Four of these per robot car, 12,000 a year, hold the inner sides of the gear motors under the deck. Take the point midway between the gearbox's two M3 through screws as datum; they lie 8.75 mm above and below it. The screws come through 18.8 mm of gearbox and must both find this part at once, blind, before nuts 5.5 mm across flats go on behind it.

The deck is 2.5 mm thick with its top 14.2 mm above the datum, and has a slot of 10.3 x 2.8 mm there, entered from above. The overhanging wheel pulls this part down with up to 6 N. The floor is 32.5 mm below the datum, and 15 mm above it must stay clear. Indoor use.

The pull is downward and the slot is entered from above, so the part is a T: a 10 mm stem drops through, and a 15 mm head bears on the deck with 2.35 mm at each side. It is laser-cut from 2.5 mm MDF, which leaves 0.3 mm of play in the slot.

The screw holes are 3.4 mm, so that both tips find their way in together. Beside a hole 6.6 x 2.5 mm of stem remains, and 6 N gives 0.4 MPa.

The upper nut needs no spanner. Its flat lies 0.2 mm under the deck, but its corners need 3.2 mm of radius where there is 2.95, so it can't turn. Hold the motor up while tightening: with the screw at the bottom of its 3.4 mm hole there is 3.15, and a nut slightly under size slips round. The deck holds only the nut, and the screw can still shake loose, so both nuts are locked with a dab of varnish.

The stem ends 4.5 mm below the lower screw's centre, 19.2 mm above the floor. The corners at the foot and along the top are rounded by 1 mm.

CAD program (build123d, mm):

```python
"""Inner bracket. The overhanging wheel pulls it down: its head bears on top of the deck."""

from build123d import *

SHEET = 2.5  # all MDF parts
TYRE_D = 65
AXLE_Z = TYRE_D / 2
BOX_W = 22.4
BOX_HOLE_PITCH = 17.5
PEG_D = 4
MOTOR_GAP = 0.5  # the upper motor nuts fit under the deck by their flats, and can't turn there
DECK_Z = AXLE_Z + BOX_W / 2 + MOTOR_GAP
DECK_TOP = DECK_Z + SHEET
STEM_W, BRACKET_HEAD_W, BRACKET_HEAD_H, BRACKET_FOOT = 10, 15, 4.5, 4.5
PILOT_W, PILOT_PLAY = 9, 0.2  # for an ear on the gear motor's peg, which this part doesn't have: pilot is 0
CATCH_HOLE_D = 3.4  # the inner bracket's holes catch the tips of both screws at once
bars = [DECK_TOP - AXLE_Z]
hole_d = CATCH_HOLE_D
pilot = 0

foot = -BOX_HOLE_PITCH / 2 - BRACKET_FOOT
with BuildPart() as plate:
    with BuildSketch() as outline:
        with Locations((0, (bars[0] + foot) / 2)):
            Rectangle(STEM_W, bars[0] - foot)
        with Locations(*[(0, bar + BRACKET_HEAD_H / 2) for bar in bars]):
            Rectangle(BRACKET_HEAD_W, BRACKET_HEAD_H)
        levels = outline.vertices().group_by(Axis.Y)
        fillet(levels[0] + levels[-1], 1)
        if pilot:
            Rectangle(pilot, PILOT_W, align=(Align.MIN, Align.CENTER))
            with Locations((pilot, 0)):
                Circle(PILOT_W / 2)
                Circle((PEG_D + PILOT_PLAY) / 2, mode=Mode.SUBTRACT)
        with GridLocations(1, BOX_HOLE_PITCH, 1, 2):
            Circle(hole_d / 2, mode=Mode.SUBTRACT)
    extrude(amount=SHEET)

result = plate.part
```
